The upper arm of a classroom robot has a plate on either side, 55 mm apart, from shoulder to elbow. The elbow is 146 mm from the shoulder axis, which is the datum.

- Shoulder, both plates: a 21 mm servo horn lies on the inner face, with four M2 threads on a 14 mm circle; its 8 mm hub passes through.
- Elbow, near plate: the face of a like horn lies on the inside. Its centre screw, with a 5.6 mm head, must be reached from outside.
- Elbow, far plate: a flanged bearing, 8 mm outside, 4 mm wide, flange 9.5 mm, goes in from outside.
- The forearm turns between the plates and needs 20 mm round the elbow axis.
- Torque: 1.08 N m at each horn.
- No part over 200 mm, for packing.
- 3,000 plates a year; spares should be few.

One shape serves both sides, which halves the spares. The elbow has a hole reamed to 7.99 mm: a light press for the bearing in one plate, and a way in for the screwdriver in the other. Both ends have the horn's four holes.

The plate is laser-cut from 2 mm 6061-T6. Holes that locate something are drilled in a jig: 2.1 mm for the horns' M2 screws and 3.1 mm for two M3 standoffs between the plates. The standoffs sit 26 and 88.5 mm along the arm, well away from the turning forearm.

Ends of 15 and 14 mm radius surround the 21 mm horns, for a length of 175 mm. With 1.08 N m in the plate, the stress at the horn holes is about 5 MPa. So there is material to spare, and three round holes, a window and a slot take out about 3.4 g. A cable tie fits through one of the 7 mm holes.

CAD program (CadQuery, mm):

```python
"""Upper arm plate. Both plates are alike: the reamed hole at the elbow takes the idler, or lets the horn's screw through."""

from math import acos, atan2, cos, degrees, hypot, radians, sin
import cadquery as cq

SHEET = 2
EDGE_R = 1.5
M2_CLOSE, M3_CLOSE = 2.1, 3.1  # drilled in the jig where the screws locate a horn or a plate
LEAD_IN = 0.4
IDLER_PRESS = 0.01
HORN_HUB_D = 8
HORN_PCD = 14
UPPER_L = 146
SHOULDER_R, ELBOW_R, KNEE_R = 15, 14, 6
UPPER_BACK = [(57, -4.5), (76, -5.5), (116, -17.5)]
UPPER_FRONT = [(123, 13), (75.5, 29.5), (50.5, 34), (25, 33.5)]
UPPER_HOLES = [((102, 10.5), 7), ((91.5, 14.5), 7), ((34, 11.5), 15.5)]
UPPER_WINDOW, UPPER_WINDOW_AT, UPPER_WINDOW_ANGLE = (33, 9.5), (66, 16), -2
UPPER_SLOT = ((102, -6), (113, -10), 4)
UPPER_STANDOFFS = [(88.5, -1.5), (26, 26.5)]
HORN_CLOCK = 15
HORN_PILOT_D = HORN_HUB_D + 0.3
IDLER_OD = 8
IDLER_SEAT_D = IDLER_OD - IDLER_PRESS  # reamed; a light fit, as the flange and the clamped inner ring keep the bearing in


def polar(radius, angle, centre=(0, 0)):
    return (centre[0] + radius * cos(radians(angle)), centre[1] + radius * sin(radians(angle)))


def tangent(centre, radius, point, side):
    """Where a line from the point touches the circle; side is 1 anticlockwise, -1 clockwise."""
    dx, dy = point[0] - centre[0], point[1] - centre[1]
    return polar(radius, degrees(atan2(dy, dx) + side * acos(radius / hypot(dx, dy))), centre)


def circle_of(diameter, count, start=0, centre=(0, 0)):
    return [polar(diameter / 2, start + 360 * k / count, centre) for k in range(count)]


def at_corner(edge, points):
    centre = edge.Center()
    return any(hypot(centre.x - x, centre.y - y) < 0.01 for x, y in points)


ELBOW_AT = (UPPER_L, 0)
UPPER_HORN_HOLES = circle_of(HORN_PCD, 4, HORN_CLOCK) + circle_of(HORN_PCD, 4, HORN_CLOCK, ELBOW_AT)


def slot(start, end, width):
    dx, dy = end[0] - start[0], end[1] - start[1]
    return (
        cq.Workplane("XY")
        .center((start[0] + end[0]) / 2, (start[1] + end[1]) / 2)
        .slot2D(hypot(dx, dy) + width, width, degrees(atan2(dy, dx)))
        .extrude(SHEET)
    )


back = [tangent((0, 0), SHOULDER_R, UPPER_BACK[0], -1), *UPPER_BACK, tangent(ELBOW_AT, ELBOW_R, UPPER_BACK[-1], 1)]
front = [tangent(ELBOW_AT, ELBOW_R, UPPER_FRONT[0], -1), *UPPER_FRONT, tangent((0, 0), SHOULDER_R, UPPER_FRONT[-1], 1)]

window = (
    cq.Workplane("XY")
    .rect(*UPPER_WINDOW)
    .extrude(SHEET)
    .edges("|Z")
    .fillet(EDGE_R)
    .rotate((0, 0, 0), (0, 0, 1), UPPER_WINDOW_ANGLE)
    .translate((*UPPER_WINDOW_AT, 0))
)

plate = (
    cq.Workplane("XY")
    .polyline(back)
    .threePointArc((UPPER_L + ELBOW_R, 0), front[0])
    .polyline(front[1:], includeCurrent=True)
    .threePointArc((-SHOULDER_R, 0), back[0])
    .close()
    .extrude(SHEET)
    .edges("|Z")
    .filter(lambda edge: at_corner(edge, UPPER_BACK + UPPER_FRONT))
    .fillet(KNEE_R)
    .cut(window)
    .cut(slot(*UPPER_SLOT))
    .faces(">Z")
    .workplane(origin=(0, 0, 0))
)
for at, diameter in [*UPPER_HOLES, ((0, 0), HORN_PILOT_D), (ELBOW_AT, IDLER_SEAT_D)]:
    plate = plate.pushPoints([at]).hole(diameter)
plate = plate.pushPoints(UPPER_STANDOFFS).hole(M3_CLOSE)
plate = plate.pushPoints(UPPER_HORN_HOLES).hole(M2_CLOSE)

result = (
    plate.faces("<Z")
    .edges("%CIRCLE")
    .filter(lambda edge: abs(edge.radius() - IDLER_SEAT_D / 2) < 1e-3)
    .chamfer(LEAD_IN)
)
```
